We need a cross wall in the robot's tail, its front face 447 mm behind the axle. It holds up the rear end of the paint tank's cradle and of the deck, and stiffens the floor over the caster.

Heights are from the ground, x from the centre line. The tail's floor is at 222.5, about 290 mm wide inside here, and its rear wall is 29.5 mm behind our front face. A caster plate 5 mm thick lies welded on the floor from x = 3 to 107 and passes under the wall. The deck's underside is at 382; its two M4 screws come down at x = ±82, 461 mm behind the axle. The cradle fixes with M5 at x = ±100, height 330, and brings about 80 N, three times that on bumps. The caster brings 156 N standing, three times that on bumps. Leads must get through to the rear wall, at heights from 260 to 292 and out to x = 110. The space is wet. One per robot, 300 a year.

The deck needs a horizontal seat and the cradle an upright one, which makes this an angle: 2.5 mm 5052, laser-cut, with one bend. The top flange is 220 mm long and reaches 21.5 mm back, enough for the M4 press nuts that take the deck's screws from above.

The wall is 260 mm wide and stands on the floor. A notch 105 mm wide and 5 mm high lets it straddle the caster plate with 0.5 mm at each end, so it can be welded to plate and floor alike and stiffens both against the caster's 470 N on bumps.

A window of 236 × 66 mm, from height 242 to 308, lets the leads through. It leaves a 12 mm column at each side. The cradle's 240 N on bumps over two columns of 12 × 2.5 mm is 4 MPa, so the loss does not matter. The window's corners have 12 mm radii.

The model, in build123d:

```python
"""Rear bulkhead. Stands behind the tank and on the caster's plate, and takes the cover's rear screws."""

import math
from build123d import *

WALL = 2.5
TAIL_FLOOR = 220
SEAM = 0.15  # each sheet stands back so far at a welded corner
REAR_BULKHEAD_Y = 447
DECK = 384
DECK_T = 2
UNDER_DECK = DECK - DECK_T
COVER_SCREWS = [(x, y) for y in (-3, 461) for x in (-82, 82)]
TANK_Z = 345
CRADLE_SCREWS = [(x, TANK_Z - 15) for x in (-100, 100)]
CASTER_AT = (55, 430)  # far back and to the robot's left (positive x), where its spray head hangs: the robot's weight then lies in the middle of its three wheels
BACKING_SIZE = (104, 84)
BACKING_T = 5
CLEAR = {3: 3.4, 4: 4.5, 5: 5.5, 6: 6.6, 8: 9}
CLINCH = {3: (4.2, 6.3, 1.5), 4: (5.4, 7.9, 2), 5: (6.4, 8.7, 2), 6: (8.7, 11, 4)}  # hole, body, height
Y = Vector(0, 1, 0)
Z = Vector(0, 0, 1)
ON = (Align.CENTER, Align.CENTER, Align.MIN)
ADD = Mode.ADD
CUT = Mode.SUBTRACT


def at(point, way=Z, across=None):
    """A place whose z axis points along way."""
    return Plane(origin=tuple(point), z_dir=way, x_dir=across).location


def on_z(points, z, origin=(0, 0)):
    return [(origin[0] + x, origin[1] + y, z) for x, y in points]


def on_y(points, y):
    return [(x, y, z) for x, z in points]


def block(x, y, z, mode=ADD):
    with Locations((sum(x) / 2, sum(y) / 2, sum(z) / 2)):
        Box(abs(x[1] - x[0]), abs(y[1] - y[0]), abs(z[1] - z[0]), mode=mode)


def both(half):
    return -half, half


def boss(points, way, d, length, mode=ADD):
    with Locations(*[at(p, way) for p in points]):
        Cylinder(d / 2, length, align=ON, mode=mode)


def bore(points, way, d, depth):
    boss(points, way, d, depth, CUT)


def window(plane, centre, size, r, depth):
    with BuildSketch(plane) as outline:
        with Locations(centre):
            RectangleRounded(*size, r)
    extrude(outline.sketch, depth, both=True, mode=CUT)


def inset(corners, amounts):
    """A counter-clockwise outline with each side moved inward."""
    lines = []
    for a, b, amount in zip(corners, corners[1:] + corners[:1], amounts):
        along = (Vector(b) - Vector(a)).normalized()
        lines.append((Vector(a) + Z.cross(along) * amount, along))
    return [p + u * ((q - p).cross(v).Z / u.cross(v).Z) for (p, u), (q, v) in zip(lines[-1:] + lines, lines)]


def facet_y(x, y, z):
    return [(x[0], y, z[0]), (x[1], y, z[0]), (x[1], y, z[1]), (x[0], y, z[1])]


def facet_z(x, y, z):
    return [(x[0], y[0], z), (x[1], y[0], z), (x[1], y[1], z), (x[0], y[1], z)]


def folded(t, metal, facets, relief=0):
    """Sheet of thickness t folded to facets, with inside radius t (5 t at shallow bends). The first facet is the base, its metal on the side `metal`.
    Each other one is bent from the first that it shares an edge with; the remaining shared edges are corner seams."""
    facets = [[Vector(p) for p in f] for f in facets]
    sides = lambda f: list(zip(f, f[1:] + f[:1]))
    normal = lambda f: sum((a.cross(b) for a, b in sides(f)), Vector()).normalized()

    def shared(f, g):
        for i, (a, b) in enumerate(sides(f)):
            u = (b - a).normalized()
            for j, (c, d) in enumerate(sides(g)):
                reach = sorted(((c - a).dot(u), (d - a).dot(u)))
                if max((c - a).cross(u).length, (d - a).cross(u).length) < 1e-4 and min(reach[1], (b - a).length) - max(reach[0], 0) > t:
                    return i, j, (d - c).dot(u) > 0

    if normal(facets[0]).dot(metal) < 0:
        facets[0].reverse()
    back, bends = [[0] * len(f) for f in facets], []
    for k in range(1, len(facets)):
        neighbours = [n for n in range(k) if shared(facets[n], facets[k])]
        if shared(facets[neighbours[0]], facets[k])[2]:
            facets[k].reverse()
        for n in neighbours:
            i, j, _ = shared(facets[n], facets[k])
            a, b = sides(facets[n])[i]
            angle = normal(facets[n]).get_signed_angle(normal(facets[k]), a - b)
            slope, r = math.tan(math.radians(abs(angle)) / 2), t if abs(angle) > 30 else 5 * t
            back[n][i] = back[k][j] = t * slope + SEAM if n != neighbours[0] else (r + t if angle > 0 else r) * slope
            if n == neighbours[0]:
                bends.append((n, i, k, j, angle, r))
    walls = []
    for f, amounts in zip(facets, back):
        plane = Plane(f[0], x_dir=f[1] - f[0], z_dir=normal(f))
        walls.append([plane.from_local_coords(p) for p in inset([plane.to_local_coords(p) for p in f], amounts)])
    solids = [Solid.extrude(Face(Wire.make_polygon(w)), normal(w) * t) for w in walls]
    for n, i, k, j, angle, r in bends:
        (a, b), (d, c), up = sides(walls[n])[i], sides(walls[k])[j], normal(walls[n])
        u = (b - a).normalized()
        least = relief if n == 0 else 0
        a, b = a + u * max(least, (c - a).dot(u)), b + u * min(-least, (d - b).dot(u))
        axis = Axis(a + up * (r + t), -u) if angle > 0 else Axis(a - up * r, u)
        solids.append(Solid.revolve(Face(Wire.make_polygon([a, b, b + up * t, a + up * t])), abs(angle), axis))
    return solids[0].fuse(*solids[1:], tol=1e-5).clean()


half, y = 130, REAR_BULKHEAD_Y
with BuildPart() as wall:
    add(folded(WALL, Y, [facet_y(both(half), y, (TAIL_FLOOR + WALL, UNDER_DECK)), facet_z(both(half - 20), (y, y + 21.5), UNDER_DECK)]))
    window(Plane.XZ.offset(-y), (0, 275), (236, 66), 12, WALL + 1)
    block([CASTER_AT[0] + x for x in both(BACKING_SIZE[0] / 2 + 0.5)], (y, y + WALL), (TAIL_FLOOR, TAIL_FLOOR + WALL + BACKING_T), CUT)
    bore(on_y(CRADLE_SCREWS, y), Y, CLEAR[5], WALL)
    bore(on_z(COVER_SCREWS[2:], UNDER_DECK), -Z, CLINCH[4][0], WALL)

result = wall.part
```
